In a servo's gear train, one compound gear carries both of the heavily loaded meshes. It turns on a fixed 1.5 mm hardened pin at about 140 rpm, greased, both ways, and must survive stalls of a few seconds.

Heights from its lower end, which rests on another gear:
- input at 9.25 mm: acetal pinion, 8 teeth, module 0.5, 20°, shift +0.3, tip 5.32 mm, from 3.8 to 8.0 mm; 32 N at stall
- output at 11.2 mm on the opposite side: acetal wheel, 27 teeth, module 0.6, shift -0.19, tip 17.1 mm, from 0 to 4.7 mm; 67 N; step 2.7
- above that wheel its hub, 3.4 mm in radius, stands in the way
- a fixed socket, 3.3 mm across, comes down round the pin to 7.4 mm; elsewhere stay below 8.4 mm
- 200,000 a year

The input is high and the output low, so this gear hangs upside down: wheel on top, pinion below.

The pinion has 10 teeth of module 0.6. At 67 N over a 4.7 mm face I estimate some 60 MPa of bending in them, still to be tested. That is why the gear is PA6-GF30 and not acetal, and it gives both acetal mates a different material to run on.

The centres give a wheel of 29 teeth of module 0.5. Its 15.2 mm tip circle passes the neighbour's hub with 11.2 - 7.6 - 3.4 = 0.2 mm to spare. It is 3 mm thick and starts 0.3 mm above the wheel that it overlaps.

A recess of 4.2 x 0.8 mm in the top lets the fixed socket reach in, so the pin is held closer to the load. The wheel is cored to a 1.6 mm web, as a solid 3 mm disc would sink and warp. It is injection moulded, with both sets of teeth and the bore in one half, and three gates in a ring.

The model, in build123d:

```python
"""Third gear."""

from collections import namedtuple
from math import acos, cos, degrees, pi, radians, sin, tan
from build123d import *

wall = 1.2  # top cover and gear deck
lead_in = 0.3
edge_break = 0.2
running_gap = 0.1
Teeth = namedtuple("Teeth", "count module shift tip_d form_d")
pressure_angle = 20
third_wheel = Teeth(29, 0.5, -0.49, 15.2, 13.62)
third_pinion = Teeth(10, 0.6, 0.2, 7.58, 5.64)
first_face = 1
second_face = 1.7
third_face = 3
output_face = 4.7
gear_gap = 0.3  # between wheels that pass over each other
gear_bore = 1.55
gear_web = 1.6
gear_rim = 1.3
gate_d = 1  # each gear is fed by three pin gates in a ring, whose scars lie in recesses
gate_scar = 0.1
gate_recess_d = 2.2
gate_rings = {"first": (4.2, 0.3), "second": (5.3, 0.5), "third": (3.8, 0.5), "output": (5.8, 0.5)}  # radius, and depth of the recesses
deck_under = 20.5
deck_top = deck_under + wall
first_z = deck_top + gear_gap
second_z = first_z + first_face + gear_gap
third_z = second_z + second_face + gear_gap
third_wheel_z = third_z + output_face + gear_gap
gears_top = third_wheel_z + third_face
third_recess = (4.2, 0.8)  # the roof's socket reaches down into the third gear
UP = (Align.CENTER, Align.CENTER, Align.MIN)


def level(z):
    return Plane.XY.offset(z)


def half_angle(teeth, r):
    """Half a tooth's thickness at a radius, in radians; under the base circle the flank is radial."""
    angle = radians(pressure_angle)
    roll = acos(min(teeth.count * teeth.module * cos(angle) / 2 / r, 1))
    return (pi / 2 + 2 * teeth.shift * tan(angle)) / teeth.count + tan(angle) - angle - tan(roll) + roll


def base_r(teeth):
    return teeth.count * teeth.module * cos(radians(pressure_angle)) / 2


def root_r(teeth):
    """The floor of the round root, which is tangent to both flanks."""
    form_r = teeth.form_d / 2
    gap, roll = pi / teeth.count - half_angle(teeth, form_r), acos(min(base_r(teeth) / form_r, 1))
    return form_r * (cos(gap) - sin(gap) * tan((pi / 2 - roll - gap) / 2))


def gear_outline(teeth, turn=0.0):
    """Involute teeth with full round roots; a tooth points along x, before the turn (in teeth)."""
    form_r, tip_r = teeth.form_d / 2, teeth.tip_d / 2
    start_r = max(base_r(teeth), form_r)

    def flank(r, tooth, side):
        return Vector(r, 0).rotate(Axis.Z, 360 * (tooth + turn) / teeth.count + side * degrees(half_angle(teeth, r)))

    radii = [start_r + (tip_r - start_r) * k**1.5 for k in (0, 0.25, 0.5, 0.75, 1)]
    with BuildSketch() as outline:
        with BuildLine():
            for tooth in range(teeth.count):
                for side in (-1, 1):
                    Spline(*[flank(r, tooth, side) for r in radii])
                    if form_r < start_r:
                        Line(flank(form_r, tooth, side), flank(start_r, tooth, side))
                Line(flank(tip_r, tooth, -1), flank(tip_r, tooth, 1))
                root = Vector(root_r(teeth), 0).rotate(Axis.Z, 360 * (tooth + turn + 0.5) / teeth.count)
                ThreePointArc(flank(form_r, tooth, 1), root, flank(form_r, tooth + 1, -1))
        make_face()
    return outline.sketch


def gate_recesses(gear):
    """Three recesses in a ring, from a face on z = 0 upward, each round the scar of its gate."""
    ring, depth = gate_rings[gear]
    with BuildPart() as recesses:
        with PolarLocations(ring, 3):
            Cone(gate_recess_d / 2, gate_recess_d / 2 - lead_in, depth, align=UP)
        with Locations((0, 0, depth - gate_scar)):
            with PolarLocations(ring, 3):
                Cylinder(gate_d / 2, depth, align=UP, mode=Mode.SUBTRACT)
    return recesses.part


# The pinion points down; the wheel is cored out on that side.
wheel_z, height = third_wheel_z - third_z, gears_top - third_z
hub, rim, web = third_pinion.tip_d / 2 + running_gap, root_r(third_wheel) - gear_rim, height - gear_web
bore, recess, recess_floor = gear_bore / 2, third_recess[0] / 2, height - third_recess[1]
with BuildPart() as gear:
    extrude(gear_outline(third_pinion), amount=wheel_z)
    with BuildSketch(level(wheel_z)):
        add(gear_outline(third_wheel))
    extrude(amount=third_face)
    with BuildSketch(Plane.XZ):
        Polygon((hub, wheel_z), (rim, wheel_z), (rim - edge_break, web), (hub + edge_break, web), align=None)
        Polygon((0, 0), (bore + lead_in, 0), (bore, lead_in), (bore, recess_floor), (recess - edge_break, recess_floor),
                (recess, height), (0, height), align=None)
    revolve(axis=Axis.Z, mode=Mode.SUBTRACT)
    with Locations(Location((0, 0, height), (180, 0, 0))):
        add(gate_recesses("third"), mode=Mode.SUBTRACT)

result = gear.part
```
